Design the track wheel for a 70 kg robot (loaded). It has four, all alike, so 160 a year. The rear ones drive; all should soften knocks from stairs and keep the track taut when it stretches.

Datum: the hub's end face, outward positive.
- Hub: 64 mm across behind the datum. A 40 mm pilot stands 12 mm out. Five M4 screws on a 26 mm radius pass through metal sleeves, 7 mm across and 12 mm long.
- A 64 mm metal disc, 3 mm thick, caps the wheel. Besides its screw holes it has five 6.2 mm holes on the same radius, halfway between them.
- Track: T10 toothed belt around 52 teeth, centred at +8 mm, with 56 mm between its guide ribs.

Each run of track pulls 240 N. Drive torque peaks at 40 N·m. Expect mud, water and grit.

Teeth, spring and hub in one moulding: hard rubber gives all three, and 160 a year justify a plain mould of two halves. They part at the face that lies on the hub. Teeth and spokes run straight along the pull, so no slides are needed.

The rim is 54 mm wide, 1 mm clear of each guide rib, and about 6 mm thick under the grooves. Between it and the centre stand 24 spokes, 5 mm thick midway, about 4 mm at their ends, and swept through 44°. Swept spokes bend where straight ones would prop, so the wheel gives under a knock and takes up slack. How far it gives is to be tested.

The centre is 12 mm thick, as long as the sleeves, so the screws clamp metal. Peak torque puts 40 / 0.026 / 5 = 308 N on each sleeve, 3.7 MPa on the rubber. Five 6 mm pegs lock into the disc and share that load. Both sides are dished toward the centre to save rubber.

CAD program (build123d, mm):

```python
"""Wheel."""

from math import cos, degrees, pi, radians, sin
from types import SimpleNamespace as Sizes
from build123d import *

def polar(r, angle):
    return r * cos(radians(angle)), r * sin(radians(angle))


def ring_of(r, count, first=0):
    return [polar(r, first + 360 * k / count) for k in range(count)]


SIDES = (-1, 1)  # the two flanks of a spoke
BOND = 0.2
T10 = Sizes(pitch=10, tooth=2.5, base=5.3, tip=3.5, cord=0.9, groove=2.8, mouth=6.8, floor=4.2)  # DIN 7721
TRACK = Sizes(y=215, wide=70, rib=7, rib_high=4)
WHEEL = Sizes(teeth=52, wide=54, rim_r=73, centre_r=36, spokes=24, spoke=5, sweep=-50, web=12, seat=207, screw_r=26, peg=6, sleeve=7)
HUB = Sizes(d=64, pilot=40, disc=3, eye=18, flange=84, flange_at=16, waist=48, screws=ring_of(37.5, 4, 180 / WHEEL.teeth))


def pitch_r(teeth):
    return teeth * T10.pitch / (2 * pi)


ADD = Mode.ADD
CUT = Mode.SUBTRACT
DOWN = (Align.CENTER, Align.CENTER, Align.MAX)
WAYS = {"+X": (1, 0, 0), "-X": (-1, 0, 0), "+Y": (0, 1, 0), "-Y": (0, -1, 0), "+Z": (0, 0, 1), "-Z": (0, 0, -1)}
CENTRE = [(0, 0)]


def outline(*corners):
    """A polygon; a third number rounds that corner."""
    with BuildSketch() as s:
        Polygon(*[c[:2] for c in corners], align=None)
        for x, y, r in (c for c in corners if len(c) == 3):
            fillet(s.vertices().sort_by_distance((x, y, 0))[0], r)
    return s.sketch


def symmetric(*corners):
    """An outline from its half above the x axis."""
    return outline(*corners, *[(c[0], -c[1], *c[2:]) for c in corners[::-1]])


def discs(d, points=CENTRE):
    with BuildSketch() as s:
        with Locations(*points):
            Circle(d / 2)
    return s.sketch


def t10_pulley(teeth):
    r = pitch_r(teeth) - T10.cord
    with BuildSketch() as s:
        Circle(r)
        with PolarLocations(r, teeth):
            add(symmetric((0, T10.mouth / 2), (-T10.groove, T10.floor / 2)), mode=CUT)
    return s.sketch


def pad(sketch, a, b, plane=Plane.XY, mode=ADD):
    """Extrudes a sketch between two levels above a plane."""
    extrude(plane.offset(min(a, b)) * sketch, abs(b - a), dir=plane.z_dir, mode=mode)


def pocket(sketch, a, b, plane=Plane.XY):
    pad(sketch, a, b, plane, CUT)


def turned(*corners, plane=Plane.XY, mode=ADD):
    """Revolves corners (diameter, level) about the plane's normal; a third number chamfers that corner."""
    points, plain = [], [Vector(c[0] / 2, c[1]) for c in corners]
    for k, c in enumerate(corners):
        beside = (plain[k - 1], plain[(k + 1) % len(plain)])
        points += [plain[k] + (p - plain[k]).normalized() * c[2] for p in beside] if len(c) == 3 else [plain[k]]
    revolve(plane.location * (Plane.XZ * outline(*[(p.X, p.Y) for p in points])), Axis(plane.origin, plane.z_dir), mode=mode)


def spots(points, level, way="+Z"):
    """Places on a face that looks that way; points are the other two coordinates, in the order x, y, z."""
    axis = "XYZ".index(way[1])
    return [Location(Plane((*p[:axis], level, *p[axis:]), x_dir=WAYS["+X" if axis else "+Y"], z_dir=WAYS[way])) for p in points]


def drilled(places, d, depth):
    with Locations(*places):
        Cylinder(d / 2, depth, align=DOWN, mode=CUT)


WHEEL_SCREWS, WHEEL_PEGS = ring_of(WHEEL.screw_r, 5), ring_of(WHEEL.screw_r, 5, 36)

mid = TRACK.y - WHEEL.seat
z0, z1 = mid - WHEEL.wide / 2, mid + WHEEL.wide / 2
stations = [(WHEEL.centre_r - 2, 0, 1.0), ((WHEEL.centre_r + WHEEL.rim_r) / 2, 0.42, 1.5), (WHEEL.rim_r + 2, 1, 2.2)]
with BuildPart() as p:
    with BuildSketch(Plane.XY.offset(z0)):
        add(t10_pulley(WHEEL.teeth))
        Circle(WHEEL.rim_r, mode=CUT)
        Circle(WHEEL.centre_r)
        with BuildLine(mode=Mode.PRIVATE) as spoke:
            flanks = [ThreePointArc(*[polar(r, share * WHEEL.sweep + way * degrees(slant * WHEEL.spoke / 2 / r)) for r, share, slant in stations]) for way in SIDES]
            for end in (0, 1):
                Line(flanks[0] @ end, flanks[1] @ end)
        with PolarLocations(0, WHEEL.spokes):
            add(Face(spoke.wire()))
    extrude(amount=WHEEL.wide)
    for rim, centre in ((z0, -10), (z1, WHEEL.web)):
        turned((0, rim), (2 * WHEEL.rim_r + 2, rim), (2 * WHEEL.centre_r - 4, centre), (0, centre), mode=CUT)
    pocket(discs(HUB.d + BOND), z0, 0)
    pocket(discs(HUB.pilot + BOND), 0, WHEEL.web)
    drilled(spots(WHEEL_SCREWS, WHEEL.web), WHEEL.sleeve - 0.2, WHEEL.web)
    pad(discs(WHEEL.peg, WHEEL_PEGS), WHEEL.web, WHEEL.web + HUB.disc)

result = p.part
```
